Design the front half of a toy cow's head, with the front of its round ears. Datum: top of the neck; −y forward, z up; mm.

- Neck: 12 square, corners 3, carrying a 17.6 flange whose underside is at z 2.2. The head must not turn on it.
- Rear half: meets at y 0; its lip, 0.85 inside the skin, reaches to y −0.8, but stops short of neck and mane; 2.6 screws from behind, mouths at (0, −1.5, 9.5) and (0, −8, 36), in 5.2 bosses whose tips enter its wells 1 deep.
- Mane: its root, 18 × 2, passes the top of the seam.
- Muzzle, a separate piece: meets the face on a cylinder along x, radius 31, about y −42, z 6. Two 4.5 bosses end at x ±11, y −13, z 14, for 2.2 screws from inside.
- Nose: its back, at y −21, z 16.3, needs support.
- Loads: 100 N down on the head, 90 N pull.
- At most 66 wide over the ears.
- 200,000 a year.

A sculpted face that babies chew suits white ABS, injection moulded and coloured right through. The wall is 1.6 mm.

The floor is 2 mm thick and lies from z 0.1 to 2.1, under the neck's flange. It has half of a 12.2 mm square hole, so the flats stop the head turning.

Where the muzzle sits, the face is cut back to the 31 mm cylinder and closed with a 1.2 mm wall, which keeps the muzzle's screws out of reach. Each muzzle boss enters a socket 1 mm deep as a dowel, and the screw's head bears on 2 mm of plastic behind it. A hollow post, 6 mm across, reaches forward to y −21 and backs the nose.

The ears bring the width to 60 mm. They are dished in front, which thins their middle to 1.4 mm, and they blend into the head with a 1.5 mm radius. Solid rims would be 3.8 mm thick, more than twice the wall, and would show sink marks and hold up the cooling. So they are cored out from the seam side, up to 1.9 mm deep, which leaves 1.5 to 2 mm of plastic round the hollows. These stop at the head's own wall, which keeps its step for the rear half's lip, and the rear half covers them. Five low locks form a forelock.

CAD program (CadQuery, mm):

```python
"""Face shell."""

import math
import cadquery as cq

WALL = 1.6
DRAFT = 1
PILOT_DRAFT = 0.8
LIP_STEP = 0.75
LIP_DEEP = 0.8
REVEAL = 0.25  # the seam line between two shells
LEAD_IN = 0.3  # chamfer round the screw bosses' tips and at the ends of the mane's slot
SPIGOT = 12
SPIGOT_R = 3
HEAD_FLOOR = 2
NECK_PLAY = 0.1
SHELL_PILOT = 2.1
BOSS_D = 5.2
SMALL_HOLE = 2.4
SMALL_BOSS_D = 4.5
SPIGOT_DEEP = 1
SPIGOT_PLAY = 0.1
HEAD_PILOT = 8.4
HEAD = ((0, 10, 9.6, 9.6), (2, 15, 13.4, 13), (5, 19.4, 17.8, 16.8), (9, 22.4, 22, 20.2), (14, 23.6, 24.7, 22.4), (18, 23.3, 24.6, 23.2), (22.5, 22.1, 22.1, 23.1),
        (27, 20.7, 19.9, 22.7), (31, 19.9, 19.2, 22.3), (35, 19.1, 18.8, 21.5), (39, 17.7, 17.8, 20), (43, 15.4, 15.9, 17.3), (47, 11.9, 12.5, 13.1), (50, 7.3, 7.5, 7.7), (51.6, 1.8, 1.8, 1.8))  # z, half width, depth in front, depth behind
HEAD_SCREWS = ((0, -1.5, 9.5), (0, -8, 36))
EAR_X, EAR_Z, EAR_STRETCH, EAR_TILT, EAR_BLEND = 19.6, 42.7, 1.45, 4, 1.5
EAR_FRONT = ((7.2, 0), (7.1, -1.1), (6.9, -2.2), (6.5, -3.2), (5.8, -3.8), (5, -3.6), (4.3, -2.9), (3.5, -2.3), (2.6, -1.8), (1.7, -1.5), (0.8, -1.4))  # half height, y: over the rim into the dish
EAR_HOLLOW = ((5.6, 8.8, 0.5), (5.45, 8.45, -1.8), (5.4, 7.7, -1.9), (3, 4.3, 0.2))  # half height, half length, y: from the seam in behind the rim, and back
EAR_ROOT_R = 19.5  # about the forelock's pivot, just outside the head's skin: the hollows stop there
LOCK_L, LOCK_R, LOCK_PIVOT = 6, 4.5, 31.5  # the forelock: five sunken spheroids, fanned about a point in the head
LOCKS = ((0, 27, 20.5), (17.5, 25, 20.45), (-17.5, 25, 20.45), (33, 22, 20.1), (-33, 22, 20.1))  # angles to the side and forward, radius of the crest
MUZZLE_Y, MUZZLE_Z, MUZZLE_R = -42, 6, 31  # the arc, seen from the side, along which the muzzle meets the face
MUZZLE_WALL = 1.2  # of the face behind the muzzle
MUZZLE_SCREW_X, MUZZLE_SCREW_Z, MUZZLE_BOSS_Y, MUZZLE_PAD, MUZZLE_PAD_D = 11, 14, -13, 2, 6.6
NOSE_Z = 16.3
NOSE_SEAT = -22
NOSE_FLANGE_T = 1
NOSE_POST_D = 6
NOSE_POST_Y = -11.3
MANE_W = 18
MANE_WEB = 2
MANE_PLAY = 0.1
AHEAD = (0, -1, 0)
FAR = 60  # beyond every wall


def contour(rows, column, inset):
    """Points (size, z) close together on the curve through one column of the rows, moved inward by inset."""
    curve = cq.Edge.makeSpline([cq.Vector(row[column], row[0], 0) for row in rows])
    spots = [(curve.positionAt(k / 300), curve.tangentAt(k / 300)) for k in range(301)]
    return [(p.x - inset * t.y, p.y + inset * t.x) for p, t in spots]


def size_at(points, z):
    k = min(max(sum(p[1] <= z for p in points), 1), len(points) - 1)
    (a, za), (b, zb) = points[k - 1], points[k]
    return a + (b - a) * (z - za) / (zb - za)


def levels(rows, inset, count=30):
    """The rows at even steps along the seam, moved inward by inset."""
    curves = [contour(rows, column, inset) for column in (1, 2, 3)]
    low, high = max(rows[0][0] + inset, *(c[0][1] for c in curves)), min(rows[-1][0] - inset, *(c[-1][1] for c in curves))
    heights = [z for _, z in curves[0] if low < z < high]
    heights = [low, *(heights[round(k * (len(heights) - 1) / count)] for k in range(1, count)), high]
    return [(z, *(size_at(c, z) for c in curves)) for z in heights]


def half_oval(z, half, depth, y):
    turns = [k * math.pi / 12 for k in range(13)]
    reach = -depth - y
    points = [cq.Vector(half * math.cos(t), y + reach * math.sin(t), z) for t in turns]
    return cq.Edge.makeSpline(points, [cq.Vector(0, reach, 0), cq.Vector(0, -reach, 0)], parameters=turns, scale=False)


def skin(rows, inset, y=0.0):
    """The front half of a sculpted solid, from the plane at y."""
    sections = []
    for z, half, front, _ in levels(rows, inset):
        arc = half_oval(z, half, front, y)
        sections.append(cq.Wire.assembleEdges([arc, cq.Edge.makeLine(arc.endPoint(), arc.startPoint())]))
    return cq.Workplane(obj=cq.Solid.makeLoft(sections))


def gable(z, fall):
    """All that lies under a roof with its ridge in the seam at z; fall is its draft, and negative where it rises."""
    eaves = z - FAR * math.tan(math.radians(fall))
    return (
        cq.Workplane("YZ")
        .polyline([(0, z), (-FAR, eaves), (-FAR, -FAR), (FAR, -FAR), (FAR, eaves)])
        .close()
        .extrude(FAR, both=True)
    )


def head_half(inset, y=0.0):
    return skin(HEAD, inset, y).cut(gable(inset * HEAD_FLOOR / WALL + NECK_PLAY, -DRAFT))


def peg(x, z, tip, root, d, draft=DRAFT):
    """A drafted round along y, d across at its tip."""
    long = abs(root - tip)
    return cq.Solid.makeCone(d / 2, d / 2 + long * math.tan(math.radians(draft)), long, cq.Vector(x, tip, z), cq.Vector(0, root - tip, 0))


def pilot(mouth, way, d, deep):
    """The drafted hole in a screw boss, d across half way down, with its lead-in."""
    mouth, way, lean = cq.Vector(*mouth), cq.Vector(*way), deep / 2 * math.tan(math.radians(PILOT_DRAFT))
    hole = cq.Workplane(obj=cq.Solid.makeCone(d / 2 + lean, d / 2 - lean, deep, mouth, way))
    return hole.union(cq.Solid.makeCone(d / 2 + 0.35, d / 2, 0.35, mouth, way))


def boss(x, y, z, d):
    """A screw boss that looks to the rear, with a lead-in round its tip."""
    return cq.Workplane(obj=peg(x, z, y - LEAD_IN, -FAR, d)).union(peg(x, z, y, y - LEAD_IN, d - 2 * LEAD_IN, 45))


def muzzle_side(grow):
    """The room in front of the muzzle's joint."""
    return cq.Solid.makeCylinder(MUZZLE_R + grow, 2 * FAR, cq.Vector(-FAR, MUZZLE_Y, MUZZLE_Z), cq.Vector(1, 0, 0))


def oval(middle, along, beside):
    """A closed oval from its middle and its two half axes."""
    turns = [k * math.pi / 8 for k in range(17)]
    points = [middle + along * math.sin(t) + beside * math.cos(t) for t in turns[:-1]]
    return cq.Wire.assembleEdges([cq.Edge.makeSpline(points, periodic=True, parameters=turns)])


def at_ears(shape):
    """The shape in the place of both ears."""
    return [shape.moved(cq.Location((way * EAR_X, 0, EAR_Z), (0, way * EAR_TILT + 90 - way * 90, 0))) for way in (1, -1)]


def eared_half():
    """The front half of the head, with the dished front of both ears blended in."""
    ear = cq.Solid.makeLoft([oval(cq.Vector(0, y, 0), cq.Vector(0, 0, r), cq.Vector(-EAR_STRETCH * r, 0, 0)) for r, y in EAR_FRONT])
    half = head_half(0)
    for placed in at_ears(ear):
        half = half.union(placed)

    def at_root(edge):
        """Whether the edge runs from the seam along the root of an ear."""
        middle = edge.Center()
        return abs(middle.x) > 5 and middle.y < -0.1 and max(edge.startPoint().y, edge.endPoint().y) > -0.01

    return half.edges().filter(at_root).fillet(EAR_BLEND)


def ear_hollows():
    """The room behind the rims of both ears, open to the seam; the head's own wall stays whole."""
    hollow = cq.Solid.makeLoft([oval(cq.Vector(0, y, 0), cq.Vector(0, 0, high), cq.Vector(-long, 0, 0)) for high, long, y in EAR_HOLLOW], True)
    right, left = at_ears(hollow)
    return cq.Workplane(obj=right).union(left).cut(peg(0, LOCK_PIVOT, 1, -FAR, 2 * EAR_ROOT_R))


def head_lip(inset):
    """The step joint, which stops short of the neck and the mane."""
    right = [(half, z) for z, half, _, _ in levels(HEAD, inset)]
    left = [(-half, z) for half, z in right]
    gaps = (
        cq.Workplane("XZ")
        .pushPoints([(0, 0), (0, HEAD[-1][0])])
        .rect(MANE_W + 3 + 2 * inset, 16)
        .extrude(FAR, both=True)
    )
    return (
        cq.Workplane("XZ", origin=(0, -LIP_DEEP, 0))
        .spline(right)
        .lineTo(*left[-1])
        .spline(left[::-1])
        .close()
        .extrude(-2 * LIP_DEEP)
        .cut(gaps)
    )


def head_openings():
    """The neck's square and the mane's slot."""
    neck = cq.Workplane("XY").box(SPIGOT + 2 * NECK_PLAY, SPIGOT + 2 * NECK_PLAY, 4 * WALL).edges("|Z").fillet(SPIGOT_R)
    end = MANE_W / 2 + MANE_PLAY
    slot = (
        cq.Workplane("XY", origin=(0, 0, HEAD[-1][0]))  # its ends flare toward the seam
        .rect(2 * end, MANE_WEB + 2 * MANE_PLAY)
        .extrude(6, both=True)
        .pushPoints([(-end, 0), (end, 0)])
        .polygon(4, 2 * LEAD_IN + REVEAL)
        .extrude(6, both=True)
    )
    return neck.union(slot)


def forelock():
    lock = (
        cq.Workplane("XY")
        .ellipseArc(LOCK_R, LOCK_L, -90, 90, startAtCurrent=False)
        .close()
        .revolve(360, (0, 0, 0), (0, 1, 0))
        .val()
    )
    return [
        lock.moved(
            cq.Location((0, 0, LOCK_PIVOT), (0, aside, 0))
            * cq.Location((0, 0, 0), (forward, 0, 0))
            * cq.Location((0, 0, crest - LOCK_R), (0, 90, 0))
        )
        for aside, forward, crest in LOCKS
    ]


MUZZLE_SCREWS = tuple((way * MUZZLE_SCREW_X, MUZZLE_BOSS_Y, MUZZLE_SCREW_Z) for way in (1, -1))

room = head_half(WALL, 1.0).cut(muzzle_side(MUZZLE_WALL))
for x, y, z in HEAD_SCREWS:
    room = room.cut(boss(x, y, z, BOSS_D))

shell = eared_half()
for lock in forelock():
    shell = shell.union(lock)
shell = (
    shell.cut(muzzle_side(0))
    .cut(room)
    .cut(ear_hollows())
    .cut(head_lip(LIP_STEP))
    .cut(head_openings())
    .union(peg(0, NOSE_Z, NOSE_SEAT + NOSE_FLANGE_T, NOSE_POST_Y, NOSE_POST_D))  # post behind the nose
    .cut(peg(0, NOSE_Z, NOSE_SEAT + NOSE_FLANGE_T + MUZZLE_WALL, NOSE_POST_Y + 1, NOSE_POST_D - 2 * MUZZLE_WALL))
)
for x, y, z in MUZZLE_SCREWS:
    shell = (
        shell.union(peg(x, z, y - SPIGOT_DEEP, y + MUZZLE_PAD, MUZZLE_PAD_D))
        .cut(peg(x, z, y, y - 2 * SPIGOT_DEEP, SMALL_BOSS_D + 2 * SPIGOT_PLAY))
        .cut(peg(x, z, y + MUZZLE_PAD, 0, 5))
        .cut(peg(x, z, y - 1, 0, SMALL_HOLE))
    )
for x, y, z in HEAD_SCREWS:
    shell = shell.cut(pilot((x, y, z), AHEAD, SHELL_PILOT, HEAD_PILOT))

result = shell
```
